This plate closes the shaft side of a small gear motor and holds the upper ends of its gear axes. It goes on last. Datum: x from the centre line, y from the end away from the motor, z up from the plate's inner face.

- Output bush, 4.12 mm, entering from inside: (0, 3.5).
- Four hardened 1 mm pins, fixed below, reaching z 0.9 with 0.15 end radii: (3.70, 13.74), (3.14, 10.23), (-0.11, 8.79), (-3.21, 7.07), position 0.04. Each may push with 60 N.
- Two pillars with hollow brass spigots, 2.21 mm, reaching z 0.9: (±4.3, 1.6).
- Motor block: lugs 8.5 mm apart from y 16.2 to 18, their inner corners at y 16.2 chamfered 0.4, and an M1.6 thread at (0, 16.2) for a countersunk screw with a 2.4 mm head.

A bracket lies flat on the outside. The unit's slot is 12.5 mm wide. We need 100,000 a year.

At 100,000 a year a flat plate with eight holes is a stamping. I take brass C260, 0.9 mm thick, so that pins and spigots end flush under the bracket. A pin bears on 0.9 less its 0.15 end radius and a 0.1 lead-in, so 60 N gives 60/(1 x 0.65) = 92 MPa.

The pin holes are shaved to 1.01 mm: the plate must slip over four pins at once and still hold the gear centres. Play of 0.01 does not cover a position of 0.04, so the pin holes are shaved through this plate and the back plate, which holds the pins, in one stack, and the two stay a pair. The bush's seat is 4.10 mm, 0.02 tight, with a 0.2 lead-in on the inner face.

The pillar holes are 2.23 mm and open into 2.6 mm countersinks on the outside, which the spigots fill when flared. The screw hole has the same countersink, so its head lies 0.1 mm deep.

The body is 12 mm wide. From y 16.2 it narrows to a tongue of 8.4 mm, with 0.05 mm of play to each lug.

The part in FreeCAD (millimetres):

```python
"""Front plate."""

import math
import FreeCAD as App
import Part
from FreeCAD import Vector

WIDTH = 12
LENGTH = 18
PLATE, PLATE_CORNER, DIE_ROLL = 0.9, 0.8, 0.15
TONGUE, NOTCH_CORNER = 8.4, 0.3  # the plates' ends between the block's lugs
BLOCK = 1.8
BLOCK_FACE = LENGTH - BLOCK
PILLAR_PITCH = 8.6
PILLAR_Y = 1.6
PILLAR_HOLE = 2.23
SINK_D = 2.6  # countersinks in the plates
PILLARS = [(side * PILLAR_PITCH / 2, PILLAR_Y) for side in (-1, 1)]
LEAD_IN, BREAK = 0.2, 0.1  # lead-ins of the bush's seat and of the pin holes
SCREW_HOLE = 1.8
WORM_CENTRES, CENTRES, LAST_CENTRES = 3.7, 3.55, 4.8


def step(start, distance, angle):
    return start[0] + distance * math.cos(math.radians(angle)), start[1] + distance * math.sin(math.radians(angle))


OUTPUT = (0, 3.5)
FOURTH_ANGLE, THIRD_ANGLE, SECOND_ANGLE = 132, 29, 24
FOURTH = step(OUTPUT, LAST_CENTRES, FOURTH_ANGLE)
THIRD = step(FOURTH, CENTRES, THIRD_ANGLE)
SECOND = step(THIRD, CENTRES, SECOND_ANGLE)
FIRST_ANGLE = math.degrees(math.acos((WORM_CENTRES - SECOND[0]) / CENTRES))
FIRST = step(SECOND, CENTRES, FIRST_ANGLE)
PINS = [FIRST, SECOND, THIRD, FOURTH]
PIN_D = 1
PIN_SLIP = PIN_D + 0.01
FRONT_BUSH_D = 4.1


def plate_corners():
    """The plates' outline: x, y and radius of each corner."""
    right = [(WIDTH / 2, 0, PLATE_CORNER), (WIDTH / 2, BLOCK_FACE, NOTCH_CORNER), (TONGUE / 2, BLOCK_FACE, NOTCH_CORNER), (TONGUE / 2, LENGTH, NOTCH_CORNER)]
    return right + [(-x, y, r) for x, y, r in reversed(right)]


bush_d = FRONT_BUSH_D
pin_hole = PIN_SLIP
pin_lead_in = BREAK

points = [Vector(x, y, 0) for x, y, _ in plate_corners()]
part = Part.Face(Part.makePolygon(points + points[:1])).extrude(Vector(0, 0, PLATE))
for x, y, r in plate_corners():
    middle = Vector(x, y, PLATE / 2)
    part = part.makeFillet(r, [e for e in part.Edges if e.CenterOfMass.distanceToPoint(middle) < 1e-4])
part = part.makeFillet(DIE_ROLL, [e for e in part.Edges if e.CenterOfMass.z > PLATE - 1e-4])

for (x, y), d, lead_in in [(OUTPUT, bush_d, LEAD_IN)] + [(p, pin_hole, pin_lead_in) for p in PINS]:
    part = part.cut(Part.makeCylinder(d / 2, PLATE, Vector(x, y, 0)))
    part = part.cut(Part.makeCone(d / 2 + lead_in, d / 2, lead_in, Vector(x, y, 0)))
for (x, y), d in [(p, PILLAR_HOLE) for p in PILLARS] + [((0, BLOCK_FACE), SCREW_HOLE)]:
    sink = (SINK_D - d) / 2
    part = part.cut(Part.makeCylinder(d / 2, PLATE, Vector(x, y, 0)))
    part = part.cut(Part.makeCone(d / 2, SINK_D / 2, sink, Vector(x, y, PLATE - sink)))

result = part
Part.show(result)
```
